Carries the push of a hand lever to a hydraulic piston, and sets the lever's free play.

- Datum: axis of the barrel in the lever's heel; distances run towards the piston, lever at rest.
- Barrel: 10 mm across, M6 x 1 cross thread. A lock screw with a 2 mm dog bears on the rod at the datum.
- Setting: 0.5 mm shorter to 0.25 mm longer, and no further while the lock screw is in.
- Lever's heel: ends at 8.3 mm. The cylinder's face is at 20.5 mm; a spanner must fit between.
- Dust seal: its lip wipes a 6 mm shaft from 27.3 mm on. The rod moves 11 mm into it.
- Piston: an open bowl of 3 mm radius, centred at 31 mm, in which the rod rocks by 1.5°.
- 1,235 N in compression; rain and salt. 400 a year.

The rod is bare and out in the rain, so it is stainless 303, turned from 6 mm bar and passivated. It is 37.8 mm long.

The piston's end is a ball of 3 mm radius that seats in the bowl and rocks. The other end has an M6 thread over 18.25 mm. In it lies a plain neck, 4.6 mm across and 2.75 mm long. The 2 mm dog stands in this neck, so its two ends limit the setting to the 0.75 mm asked for.

Two flats, 5 mm across and 4 mm long, begin 10.75 mm from the datum. That is about 2.5 mm clear of the heel, so a spanner goes on with the lever at rest. At full stroke and the longest setting, thread and flats still stop 1.3 mm or more before the seal's lip, which only ever meets plain shank.

At the thread's root the panic load gives 1,235 N / 17.9 mm² = 69 MPa.

The part in CadQuery (millimetres):

```python
"""Pushrod. Threaded from its tail; the rest is a plain shank for the dust seal.

Its origin is on the tail's end, 3.75 mm behind the barrel's axis; z runs towards the piston.
"""

from math import hypot
import cadquery as cq

CHAMFER = 0.5
CLIP_X = 5.5
CLIP_T = 1
BARREL_X = -20.5
BARREL_Y = 0.8  # off the bore's axis at rest, so that the rod runs in line with it under load
ROD_D = 6
ROD_TAIL = 3.75
FLATS_AT, FLATS_L, FLATS_KEY = 14.5, 4, 5  # a spanner, clear of the heel, turns the rod to set the free play
DOG_D = 2
NECK_D, ROD_SHORTER, ROD_LONGER = 4.6, 0.5, 0.25  # the lock screw's dog bears on this neck, whose ends limit the setting
NECK = (ROD_TAIL - DOG_D / 2 - ROD_LONGER, ROD_TAIL + DOG_D / 2 + ROD_SHORTER)
WASHER_T = 1.5
PISTON_X = CLIP_X + CLIP_T + WASHER_T
BOWL_DEPTH = 5.5
BALL_X = PISTON_X + BOWL_DEPTH - ROD_D / 2
ROD_L = hypot(BALL_X - BARREL_X, BARREL_Y) + ROD_TAIL + ROD_D / 2

nose = ROD_L - ROD_D / 2
rod = (
    cq.Workplane("XZ")
    .moveTo(0, 0)
    .lineTo(ROD_D / 2 - CHAMFER, 0)
    .lineTo(ROD_D / 2, CHAMFER)
    .lineTo(ROD_D / 2, NECK[0])
    .lineTo(NECK_D / 2, NECK[0])
    .lineTo(NECK_D / 2, NECK[1])
    .lineTo(ROD_D / 2, NECK[1])
    .lineTo(ROD_D / 2, nose)
    .tangentArcPoint((0, ROD_L), relative=False)
    .close()
    .revolve(360, (0, 0), (0, 1))
)
flats = (
    cq.Workplane("XY", origin=(0, 0, FLATS_AT))
    .rarray(FLATS_KEY + ROD_D, 1, 2, 1)
    .rect(ROD_D, ROD_D)
    .extrude(FLATS_L)
)

result = rod.cut(flats)
```
